- Leads air into the bellows of a vacuum gripper and anchors its fixed end.
- Datum: where the air port's axis (x) crosses the bellows' axis (y); z up.
- Air line: flat pad at x = −7 with a Ø1.5 bore; two M2 screws at y = ±5 reach 3 mm in. Seal: O-ring 3 × 1.5.
- Bellows: nickel alloy 625, welded on at y = −8.25, Ø8 outside, Ø4 bore, thin plies.
- A Ø3.5 stem inside the bellows comes to rest against this part; air must still get past.
- Frame: flat seat facing down at z = −2, M2 threads at x = 7.5, y = ±4, screws from below.
- Room: y ±7.8, z ±4.75; x to 4.75, or to 11 below the seat. Towards the bellows, a channel 9.5 mm wide and high continues along its axis.
- 6 bar gauge inside, vacuum outside: 20 N along the bellows. 15 to 80 °C.
- Sixty a year.

Air has to turn a right angle inside one leak-tight piece. Two Ø1.5 drillings, one from the port and one from the weld end, each run 1 mm past the crossing. They meet without a third hole that would need a plug.

I mill the block from 316L, which welds to the bellows. The weld lip is only 0.25 mm thick, with a 1 mm relief behind it, so that heat stays at the thin plies. A 0.5 mm spigot centres the bellows. A slot 1.5 mm wide across that spigot lets air past the stem when it rests there.

The O-ring's gland is Ø5.9 × 1.13 mm: the pad meets metal at 25% squeeze, and pressure from inside pushes the ring against the outer wall. The M2 threads beside it are 3.5 mm deep.

An ear 2.5 mm thick reaches under the frame's seat and takes two countersunk screws, so the welded drive comes out from below.

The part in CadQuery (millimetres):

```python
"""Bellows flange. Leads the air from the port in its outer face round a corner into the bellows.

z = 0 is the underside, 4.5 below the datum, where the axes of port and bellows cross.
"""

import cadquery as cq

SCREW_D, SCREW_CORE_D, SCREW_CLEAR_D, SINK_D = 2, 1.6, 2.4, 4.5
PLAY = 0.04
FLANGE_Y = 44
FLANGE_L, FLANGE_H, FLANGE_BACK = 14, 9, 4.25
PORT_X = -7  # stands 0.5 proud of the frame's outer face, so that the air line's pad bears on the flange alone
PORT_PITCH, PORT_THREAD_L, PORT_CORE_L = 10, 3.5, 4.7  # two M2 draw that pad down
EAR_X, EAR_T, EAR_HOLES = 10.5, 2.5, [(7.5, -4), (7.5, 4)]
AIR_D, AIR_PAST = 1.5, 1
GLAND_D, GLAND_DEPTH = 5.9, 1.13  # face seal for pressure from inside, squeezed 25% to a metal stop
BELLOWS_D = 8
BELLOWS_BORE = 4
LIP_T, RELIEF_D, RELIEF_W, SPIGOT_L = 0.25, 6.5, 1, 0.5  # the weld end
STUB_L, STUB_Z, SPIGOT_D = LIP_T + RELIEF_W, FLANGE_H / 2, BELLOWS_BORE - PLAY
STUB_Y = FLANGE_Y - FLANGE_L / 2 - STUB_L
PORT = cq.Workplane("ZY", origin=(PORT_X, 0, STUB_Z))


def weld_end():
    """A thin lip with a heat relief behind it, and a spigot that centres the bellows, which lies below z = 0."""
    return (
        cq.Workplane("XY")
        .circle(BELLOWS_D / 2)
        .extrude(LIP_T)
        .faces(">Z")
        .workplane()
        .circle(RELIEF_D / 2)
        .extrude(RELIEF_W)
        .faces("<Z")
        .workplane()
        .circle(SPIGOT_D / 2)
        .extrude(SPIGOT_L)
    )


stub = cq.Workplane("XZ", origin=(0, STUB_Y - FLANGE_Y, STUB_Z))
flange = (
    cq.Workplane("XY", origin=(PORT_X, 0, 0))
    .box(EAR_X - PORT_X, FLANGE_L, FLANGE_H, centered=(False, True, False))
    .cut(
        cq.Workplane("XY", origin=(FLANGE_BACK, 0, EAR_T))
        .box(EAR_X, FLANGE_L, FLANGE_H, centered=(False, True, False))
    )
    .union(weld_end().rotate((0, 0, 0), (1, 0, 0), -90).translate((0, STUB_Y - FLANGE_Y, STUB_Z)))
)
flange = (
    flange.copyWorkplane(stub)
    .hole(AIR_D, FLANGE_Y - STUB_Y + AIR_PAST)
    .copyWorkplane(stub)
    .rect(BELLOWS_D, AIR_D)
    .cutBlind(SPIGOT_L)  # lets the air past the resting stem
)
flange = (
    flange.copyWorkplane(PORT)
    .cboreHole(AIR_D, GLAND_D, GLAND_DEPTH, AIR_PAST - PORT_X)
    .copyWorkplane(PORT)
    .rarray(1, PORT_PITCH, 1, 2)
    .cboreHole(SCREW_CORE_D, SCREW_D, PORT_THREAD_L, PORT_CORE_L)
)
flange = (
    flange.faces("<Z")
    .workplane(origin=(0, 0, 0))
    .pushPoints(EAR_HOLES)
    .cskHole(SCREW_CLEAR_D, SINK_D, 90)
)

result = flange
```
